- Covers the side of a cart's lift table and travels with it.
- Datum: x from the cart's middle, y from the table's middle, z from the floor with the table down.
- It screws to a steel side plate with its outer face at x 992, from z 243 to 482. Eight M6 button screws with 3.3 mm heads: y ±255 and ±640, z 252 and 468.
- The table's deck overhangs to x 1000, with its underside at z 482 and its ends at y ±660. Nothing may stand out past it.
- Below is a fixed skirt in the same plane, with its top at z 225. The table's rest height may be set 8 mm lower.
- A rubber safety edge on the frame reaches out to x 987.5.
- Two loose lift pins end at x 991.5, at y ±545, z 430. The cover must keep them in.
- 100 a year.

There are 8 mm between the side plate and the deck's edge. A 3 mm sheet with 3.3 mm screw heads uses 6.3 of them, so nothing sticks out. A flat laser-cut blank in painted S235 is enough, because the side plate behind carries the load.

The sheet is 1310 mm long, 5 mm short of the deck at each end, and starts 1 mm below the deck. Its lower edge is at z 236, 11 mm above the fixed skirt, which leaves 3 mm when the table is set 8 mm lower. It passes 4.5 mm outside the safety edge.

There are no holes in front of the lift pins. The plain sheet stands 0.5 mm from their ends and shuts them in, so they need no clips. The eight screw holes are 6.6 mm.

The model, in FreeCAD:

```python
"""Apron, drawn flat: x here is the cart's y, y is the height from the floor, and z = 0 is the middle of the sheet, 993.5 from the cart's middle."""

import FreeCAD as App
import Part
from FreeCAD import Vector

SIDES = (-1, 1)
CLEAR = {3: 3.4, 4: 4.5, 5: 5.5, 6: 6.6, 8: 9, 10: 11, 12: 13.5, 16: 17.5}
DECK_T = 8
SKIN_T = 3
SEAM = 1
MIDDLE_SCREW_Y = 255
APRON_LOW = 236
APRON_SCREWS = [(s * y, z) for s in SIDES for y in (MIDDLE_SCREW_Y, 640) for z in (252, 468)]
TABLE_Y, TABLE_TOP = 660, 490
TABLE_UNDER = TABLE_TOP - DECK_T


def panel(x0, x1, y0, y1):
    corners = [Vector(x0, y0, 0), Vector(x1, y0, 0), Vector(x1, y1, 0), Vector(x0, y1, 0)]
    return Part.Face(Part.makePolygon(corners + corners[:1]))


def holes(d, points, t):
    return [Part.makeCylinder(d / 2, t + 2, Vector(x, y, -t / 2 - 1)) for x, y in points]


def plate(face, t, *drilled):
    """A flat plate about z = 0, with (diameter, points) holes."""
    p = face.translated(Vector(0, 0, -t / 2)).extrude(Vector(0, 0, t))
    for d, points in drilled:
        p = p.cut(holes(d, points, t))
    return p


result = plate(panel(5 - TABLE_Y, TABLE_Y - 5, APRON_LOW, TABLE_UNDER - SEAM), SKIN_T, (CLEAR[6], APRON_SCREWS))
Part.show(result)
```
